Water for a robot's fire monitor comes up through this flange. It sits under an 8 mm steel bridge, with the monitor on top, and all three are clamped together. Heights are from the bridge's underside; x points left and y rearward.

- Below: a stainless 304 pipe bend, 76.1 × 3 mm, ends at −31 and is welded on.
- Bridge: 92 mm hole.
- Monitor flange: bore 90 mm from +8; eight M16 screws on a 160 mm circle, the first 22.5° from x, reaching 17 mm below the bridge's underside.
- Monitor spindle: 80 mm bore from +12 to +26, waterway 64 mm. The joint must seal yet pull apart upward.
- A 13 mm cable passage at x 0, y −68.
- A pressure transmitter (M10 × 1, 8 mm long, face seal) on the +x side, at −8.

Pressure is 8 bar, up to 16. The jet pushes with 1.6 kN, 305 mm up. 60 a year.

The part joins a welded stainless pipe to a removable monitor, so it is 304, turned in one piece with everything on one axis.

The flange is 188 mm across and 16 mm thick, with eight M16 threads right through. The recoil makes 488 N m, which loads the worst screw with only 4 × 488 / (8 × 0.16) = 1.5 kN. Water at 16 bar in the 80 mm joint adds 1 kN to each.

Above it a pilot of 89.94 mm passes through the bridge and enters the monitor flange's bore by 3.5 mm. It centres the monitor, which the looser bridge hole can't do. A 79.8 mm nose then enters the spindle. An O-ring in a groove seals on the bore, so the joint needs no clamping and pulls straight apart. The nose keeps 5.5 mm of wall behind the groove.

Inside, the bore narrows evenly from 70.1 to 64 mm. A 9 mm radial hole brings pressure out to the rim, between two screws. There a flat is milled for the transmitter's sealing ring.

The model, in FreeCAD:

```python
"""Riser flange. Its pilot passes through the bridge and centres the monitor's flange.

Here z is the height above the floor the robot stands on; the bridge's underside is at z = 531.
"""

import FreeCAD as App
import Part
from FreeCAD import Vector
from math import cos, radians, sin

CORD_DEPTH = 2.5
CORD_SLOT = 4.15
EDGE = 0.5  # lead-in on turned edges
PIPE_D = 76.1
PIPE_WALL = 3
PIPE_Z = 405
LONG_BEND = 95
SENSOR_Z, SENSOR_SEAT, SENSOR_THREAD, RISER_D = 523, 93, 12, 188
WATERWAY = 64
MONITOR_BRIDGE = (539, 8)
FLANGE_PCD = 160
LEAD_AT = (0, -68)  # the monitor's lead rises through the flanges here
SPINDLE_D = 90
SPINDLE_FOOT = 543
X = Vector(1, 0, 0)
Z = Vector(0, 0, 1)


def polar(r, angle):
    return r * cos(radians(angle)), r * sin(radians(angle))


def bolt_circle(d, count, start=0):
    return [polar(d / 2, start + 360 * k / count) for k in range(count)]


def turn(*profile):
    """Revolves corners (diameter, z) about the z axis; a third number chamfers the corner."""
    spots = [Vector(p[0] / 2, 0, p[1]) for p in profile]
    points = []
    for k, (p, here) in enumerate(zip(profile, spots)):
        if len(p) > 2:
            back = (spots[k - 1] - here).normalize()
            on = (spots[(k + 1) % len(spots)] - here).normalize()
            points += [here + back * p[2], here + on * p[2]]
        else:
            points.append(here)
    face = Part.Face(Part.makePolygon(points + points[:1]))
    return face.revolve(Vector(0, 0, 0), Z, 360)


def drill(d, z0, z1, at):
    return [Part.makeCylinder(d / 2, z1 - z0, Vector(x, y, z0)) for x, y in at]


def seal_groove(bore, z):
    d0, d1 = bore - 2 * CORD_DEPTH, bore + 1
    return turn((d0, z), (d1, z), (d1, z + CORD_SLOT), (d0, z + CORD_SLOT))


top = MONITOR_BRIDGE[0] - MONITOR_BRIDGE[1]
foot, tip = PIPE_Z + LONG_BEND, SPINDLE_FOOT + 13

flange = turn(
    (PIPE_D, foot, EDGE),
    (PIPE_D, top - 16),
    (RISER_D, top - 16, EDGE),
    (RISER_D, top, EDGE),
    (SPINDLE_D - 0.06, top),
    (SPINDLE_D - 0.06, SPINDLE_FOOT - 0.5, EDGE),
    (79.8, SPINDLE_FOOT - 0.5),
    (79.8, tip, EDGE),
    (WATERWAY, tip, EDGE),
    (WATERWAY, top),
    (PIPE_D - 2 * PIPE_WALL, foot),
)
flange = flange.cut(seal_groove(80, tip - 8))

holes = drill(16, foot, top, bolt_circle(FLANGE_PCD, 8, 22.5))
holes += drill(13, foot, top, [LEAD_AT])
for hole in holes:
    flange = flange.cut(hole)

flange = flange.cut(Part.makeCylinder(9 / 2, RISER_D, Vector(0, 0, SENSOR_Z), X))
thread_end = SENSOR_SEAT - SENSOR_THREAD
flange = flange.cut(Part.makeCylinder(10 / 2, RISER_D - thread_end, Vector(thread_end, 0, SENSOR_Z), X))

# the seat of the transmitter's sealing ring
flange = flange.cut(Part.makeBox(10, 30, 20, Vector(SENSOR_SEAT, -15, SENSOR_Z - 10)))

result = flange.removeSplitter()
Part.show(result)
```
